What touches the stone is yours: the soft ring under a vacuum lifter's suction plate. It goes beneath a solid rubber channel, whose flat underside is a ring 25 mm wide. That ring measures 340 x 950 mm outside, with straight long sides, ends bowed to a 230 mm radius and corners of 80 mm radius. Rubber pads stop the plate when the channel's underside is 10 mm above the stone; take the stone's face as datum. The stone is dense but flamed or sawn, with hollows up to 3 mm, wet and gritty. Inside the ring the pressure falls to as much as 700 mbar below the air outside. The lip must seal under little more than the plate's weight, so that the vacuum can begin. It wears and will be replaced by dealers. One per lifter, 300 a year before spares.

The lip has to close on a rough face before there is any vacuum to press it down, so it must be soft. I use closed-cell foam rubber, cut as one ring from sheet; open cells would let air through and soak up water. One piece leaves no joint that could leak.

The free height is 15 mm. The pads stop the plate at 10 mm, so the foam is squeezed by 5 mm, a third of its height. Over a 3 mm hollow it is still pressed by 2 mm. That holds once the vacuum has drawn the plate onto its pads. Before that, the plate's 18 kg or so press on 55,000 mm² of foam with only 0.003 MPa. To close a 3 mm hollow then, the foam must give 3 mm, a fifth of its height, at that pressure. Common closed-cell foam rubber needs several times as much, and no softer grade gets down to this figure: squeezed by a fifth, the air shut in the cells alone pushes back with 0.025 MPa, or about 0.01 MPa if the sides can bulge. So the solid ring as drawn leaves the hollow open and misses the need to seal under little more than the plate's weight. It must become a hollow section of the same rubber and height, its ends vulcanised together, with small holes to the outside that let its air escape. Car door seals of this kind give 5 mm under about 0.05 N per mm of length, and the plate's weight brings 0.08 N per mm.

The ring follows the channel's outline. Its outer edge is set in by 0.5 mm so that it does not stick out and catch, and its inner edge is flush, which leaves a band 24.5 mm wide. The whole band is bonded to the channel. The pressure difference of 0.07 MPa on 10 mm of height pushes it inward with 0.7 N per mm of length, or 0.029 MPa across the bond. Sealing on the roughest stone needs a test.

The model, in build123d:

```python
"""Seal lip. Drawn at its free height; the stone presses it in by a third.

Z = 0 is the free underside. With the plate down on its pads, the stone's face lies at Z = 5.
"""

import math
from build123d import *

SIDES = (-1, 1)
CUT = Mode.SUBTRACT
SEAL_W, SEAL_L, SEAL_END_R, SEAL_CORNER_R, SEAL_BAND = 340, 950, 230, 80, 25
LIP_H = 15


def plate_outline(inset):
    """Straight sides and bowed ends, inset from the seal's outer edge."""
    x, r, centre = SEAL_W / 2 - inset, SEAL_END_R - inset, SEAL_L / 2 - SEAL_END_R
    y = centre + math.sqrt(r * r - x * x)
    with BuildSketch() as face:
        with BuildLine():
            for s in SIDES:
                Line((s * x, -s * y), (s * x, s * y))
                ThreePointArc((s * x, s * y), (0, s * (centre + r)), (-s * x, s * y))
        make_face()
        fillet(face.vertices(), SEAL_CORNER_R - inset)
    return face.sketch


with BuildPart() as part:
    extrude(plate_outline(0.5), LIP_H)
    extrude(plate_outline(SEAL_BAND), LIP_H, mode=CUT)

result = part.part
```
